At each end of a printer's frame, a level member ties two posts together at the top and carries a mast. Taking its middle as datum, the 45 mm square posts stand under it at 377.5 mm to either side, and their outer faces are 800 mm apart; the frame's two long top rails, also 45 mm square and with M8 screws in their ends, butt on its inner side at ±317.5 mm, and the mast, with the same end screw, stands on top at 0. Joining plates on the outer side take M8 screws at ±377.5, ±295, 0 and 82.5 mm, a switch box is screwed on between them, and the mast brings down up to 100 N; four members are needed a year, for indoor use.

Everything here meets 45 mm members and screws on at many places along one line, so I use the same 45 × 45 slotted profile in aluminium 6063-T6. Its outer slot takes the plates' nuts and the switch box at any position.

The bar is sawn to 800 mm, flush with the posts' outer faces. Nothing screws into its ends, so they stay untapped.

The rails and the mast hang on end screws whose heads lie in this member's slots. A key must reach them from the far side. Three 9 mm holes, 42 mm deep, do that: two from the outer side at ±317.5 mm and one from below at the middle. They run inside the 10 mm slots and leave the four corners whole.

With 100 N at mid-span between posts 755 mm apart, the moment is 19 N m. The corners' 70,000 mm⁴ keep the stress near 6 MPa and the sag near 0.2 mm.

CAD program (CadQuery, mm):

```python
"""Upper cross member."""

import cadquery as cq

P, PROFILE_CORNER = 45, 3
SLOT_W, SLOT_LIP, SLOT_ROOM, SLOT_FLOOR = 10, 3, 23, 7  # the floor is measured from the core
WEB_OFFSET, SKIN, CORNER_VOID, CORE_D = 1.3, 1.6, 7.9, 6.8  # the light series
ACCESS_D = 9
DEPTH = 800
BASE_Y = 295
RACK_Y = BASE_Y + P / 2


def profile(length):
    """45 x 45"""
    lip, room = P / 2 - SLOT_LIP, SLOT_ROOM / 2
    flank = [(SLOT_W / 2, P / 2), (SLOT_W / 2, lip), (room, lip), (room, room + WEB_OFFSET), (SLOT_FLOOR - WEB_OFFSET, SLOT_FLOOR)]
    slot = flank + [(-x, y) for x, y in flank[::-1]]
    void = P / 2 - SKIN - CORNER_VOID / 2

    body = cq.Workplane("YZ").rect(P, P).extrude(length / 2, both=True).edges("|X").fillet(PROFILE_CORNER)
    groove = cq.Workplane("YZ").polyline(slot).close().extrude(length / 2, both=True)
    for a in (0, 90, 180, 270):
        body = body.cut(groove.rotate((0, 0, 0), (1, 0, 0), a))
    voids = (
        cq.Workplane("YZ")
        .rect(2 * void, 2 * void, forConstruction=True)
        .vertices()
        .rect(CORNER_VOID, CORNER_VOID)
        .extrude(length / 2, both=True)
        .edges("|X")
        .fillet(PROFILE_CORNER - SKIN)
    )
    core = cq.Workplane("YZ").circle(CORE_D / 2).extrude(length / 2, both=True)
    return body.cut(voids).cut(core)


def key_holes(xs, side, width=P):
    """An end fastener's key passes through the member, to the screw's head in the far slot"""
    mouth = cq.Plane(origin=side * (width / 2), xDir=(1, 0, 0), normal=side * -1)
    return cq.Workplane(mouth).pushPoints([(x, 0) for x in xs]).circle(ACCESS_D / 2).extrude(width - SLOT_LIP)


result = (
    profile(DEPTH)
    .cut(key_holes([-RACK_Y, RACK_Y], cq.Vector(0, -1, 0)))
    .cut(key_holes([0], cq.Vector(0, 0, -1)))
)
```
